An emergency stop button sits in the thin formed front panel of an AGV, but must not lean on it. This part carries the button from the base plate and steadies the panel. Datum: x outward from the panel's outer face at the button, z up from the base plate, in mm.

- Button: axis level at z 109. It clamps sheet of 1 to 6 in a 22.5 hole with a 3.2 wide key 11.4 from its middle. Pressed, its head has 3 left to the panel.
- Panel: 3 thick. Two M4 studs at z 109, 23 to each side, have bases that end at x −6.
- Base plate: two M6 threads at x −27.5, 21 to each side.
- The panel's position varies by about 1 each way.
- A hand's blow of 100 N must not drive the head onto the panel.
- 300 a year.

Stiffness matters more than strength here. The leg is a cantilever, 62 wide, with the button 109 above the base plate. In 5 mm S355 a 100 N blow moves the button about 0.5 mm, foot included, out of the 3 available. 3 mm sheet would use more than 2.

One laser-cut blank with one bend makes it, with an inside radius of 8. The leg rests on the studs' bases at x −6 and runs up to z 129, 20 above the button's axis. The foot turns inward over the M6 threads.

The button's hole is 22.5 with its keyway, so the button can't turn when its head is twisted. The studs pass through 6 mm holes.

The foot's holes are 9 mm for M6 screws. Under heavy washers it can shift 1.5 each way, so the panel is set flush first and the foot is then screwed down where it stands.

The part in CadQuery (millimetres):

```python
"""Front stop bracket. x is as in the brief; z = 0 is the floor under the AGV, 40 below the top of the base plate."""

import cadquery as cq

CLEARANCE = 28
WALL = 3
HOLDER_T, HOLDER_R, HOLDER_WIDE, HOLDER_FOOT = 5, 8, 62, 29  # the panels' brackets
HOLDER_HOLE, HOLDER_INSET = 9, 10  # a foot shifts 1.5 each way under its washers
STUD_BASE = (12, 3)
STUD_HOLE = 6
BASE_T = 12
BASE_TOP = CLEARANCE + BASE_T
SIDES = (-1, 1)

FRONT_PLACE = (27.5, 476, 149)  # the front stop button: azimuth, radius and height
LARGE_BUSH = 22.5  # hole for M22 panel fittings
STOP_KEY = (3.2, 11.4)
HOLDER_BACK = WALL + STUD_BASE[1]  # from a pocket's floor to its bracket
HOLDER_OVER = 20
STUD_ACROSS = 23  # studs stand beside a fitting

front = -HOLDER_BACK
back = front - HOLDER_T
top = FRONT_PLACE[2] + HOLDER_OVER
toe = front - HOLDER_T / 2 - HOLDER_FOOT
bend = HOLDER_R + HOLDER_T  # outside radius
feet = [(toe + HOLDER_INSET, side * (HOLDER_WIDE / 2 - HOLDER_INSET)) for side in SIDES]

# Section of the bent sheet
bracket = (
    cq.Workplane("XZ")
    .moveTo(toe, BASE_TOP)
    .lineTo(front - bend, BASE_TOP)
    .tangentArcPoint((front, BASE_TOP + bend), relative=False)
    .lineTo(front, top)
    .lineTo(back, top)
    .lineTo(back, BASE_TOP + bend)
    .tangentArcPoint((back - HOLDER_R, BASE_TOP + HOLDER_T), relative=False)
    .lineTo(toe, BASE_TOP + HOLDER_T)
    .close()
    .extrude(HOLDER_WIDE / 2, both=True)
)

# Holes in the leg: the stop button with its key, and the studs beside it
leg = cq.Workplane("YZ", origin=(front + 1, 0, FRONT_PLACE[2]))
depth = HOLDER_T + 2
bush = leg.circle(LARGE_BUSH / 2).extrude(-depth)
key = leg.center(0, -STOP_KEY[1]).circle(STOP_KEY[0] / 2).extrude(-depth)
studs = leg.pushPoints([(side * STUD_ACROSS, 0) for side in SIDES]).circle(STUD_HOLE / 2).extrude(-depth)

# Screw holes in the foot
screws = (
    cq.Workplane("XY", origin=(0, 0, BASE_TOP - 1))
    .pushPoints(feet)
    .circle(HOLDER_HOLE / 2)
    .extrude(depth)
)

result = bracket.cut(bush).cut(key).cut(studs).cut(screws)
```
